Needed: 5,000 a year of the piece that closes the rear of a quadcopter's camera nose and acts as the battery's front stop.

Datum on the floor midway between the motors, x right, y forward, z up, mm.

- The nose's two side walls end at y = 9.3. Each runs from x = 12.5 to 15 on its own side, and this piece must hold them at that spacing.
- Each wall has an M2 thread, 4 deep, along y at x = ±12.3, z = 43. It sits in a boss on the wall's inner face, which reaches in to x = ±10.5 from z = 40.6 to 45.4 and ends flush with the wall at y = 9.3.
- The battery lies behind it, from z = 28.5 to 56.5 and 30 wide. The longest pack reaches forward to y = 6.6 and must meet no hard point.
- The pack weighs 110 g; a bump that stops the aircraft at 46 m/s² pushes it forward with 5.1 N.
- Dry air, 0 to 40 °C.

Between wall ends and pack there are 2.7 mm, and I use all of it for a flat frame. The screws come from behind, so their heads would press into the battery. They are sunk 1.2 mm, their full height, which leaves 1.5 mm under them.

A large window lightens the frame. The bar above it is 2.3 mm high and 2.7 mm thick. If it took the pack's whole push alone, over the 24.6 mm between the screws, the moment would be 5.1 × 24.6 / 4 = 31 N mm and the stress 11 MPa. Glass-filled nylon carries that easily and stays stiff.

Wings at both sides lap round the outside of the walls with 0.1 mm of play, so the walls can't spread. They rise past the walls' upper corners.

Holes, sinks, window and wings all run fore and aft. The mould opens that way and needs no slides.

CAD program (build123d, mm):

```python
"""Rear hoop."""

from functools import cache
from build123d import *

DRAFT = 1
SIDES = (1, -1)
M2_CLEAR = 2.2
HEAD_D = 3.6
HEAD_H = 1.2
HOOP_Y = 6.6
HOOP_T = 2.7
HOOP_SCREW = (12.3, 43)
HOOP_SINK = HEAD_H
HOOP_OUTLINE = [(0, 54.2), (5.6, 54.2), (12.3, 47.3), (16.4, 47.3), (16.4, 38.2), (9.6, 38.2), (7.6, 40.6), (0, 40.6)]
HOOP_WINDOW = [(0, 51.9), (4.6, 51.9), (9, 47), (9, 44.6), (8, 43.4), (0, 43.4)]
HOOP_WING = [(15.1, 38.2), (16.4, 38.2), (16.4, 46), (19, 51.6), (17.8, 52.3), (15.1, 47.3)]
HOOP_WING_SIDE = [(HOOP_Y, 38), (9.5, 38), (12.6, 46.5), (9.5, 53), (HOOP_Y, 53)]


def side(x):
    """The plane of outlines given as (y, z)."""
    return Plane.YZ.offset(x)


def across(y):
    """The plane of outlines given as (x, z); its normal points aft."""
    return Plane.XZ.offset(-y)


def whole(half):
    """A symmetric outline from its right half."""
    return [p for p in half if p[0]] + [(-x, y) for x, y in reversed(half) if x]


def pair(point):
    return [(s * point[0], *point[1:]) for s in SIDES]


def outline(plane, points, radius=0):
    turning = sum(a[0] * b[1] - a[1] * b[0] for a, b in zip(points, points[1:] + points[:1]))
    with BuildSketch(plane) as sketch:
        Polygon(*(points if turning > 0 else points[::-1]), align=None)
        if radius:
            fillet(sketch.vertices(), radius)
    return sketch.sketch


def discs(plane, centres, diameter):
    with BuildSketch(plane) as sketch:
        with Locations(*centres):
            Circle(diameter / 2)
    return sketch.sketch


@cache
def make_rear_hoop():
    with BuildPart() as wing:
        extrude(outline(across(HOOP_Y), HOOP_WING), 6.2, dir=(0, 1, 0), taper=DRAFT / 2)
        extrude(outline(side(0), HOOP_WING_SIDE), 20, mode=Mode.INTERSECT)
    with BuildPart() as hoop:
        extrude(outline(across(HOOP_Y), whole(HOOP_OUTLINE), 0.5), -HOOP_T)
        extrude(outline(across(HOOP_Y), whole(HOOP_WINDOW), 0.6), -HOOP_T, mode=Mode.SUBTRACT)
        add(wing.part)
        mirror(wing.part, Plane.YZ)
        extrude(discs(across(HOOP_Y), pair(HOOP_SCREW), M2_CLEAR), -HOOP_T, mode=Mode.SUBTRACT)
        extrude(discs(across(HOOP_Y), pair(HOOP_SCREW), HEAD_D + 0.6), -HOOP_SINK, mode=Mode.SUBTRACT)
    return hoop.part


result = make_rear_hoop()
```
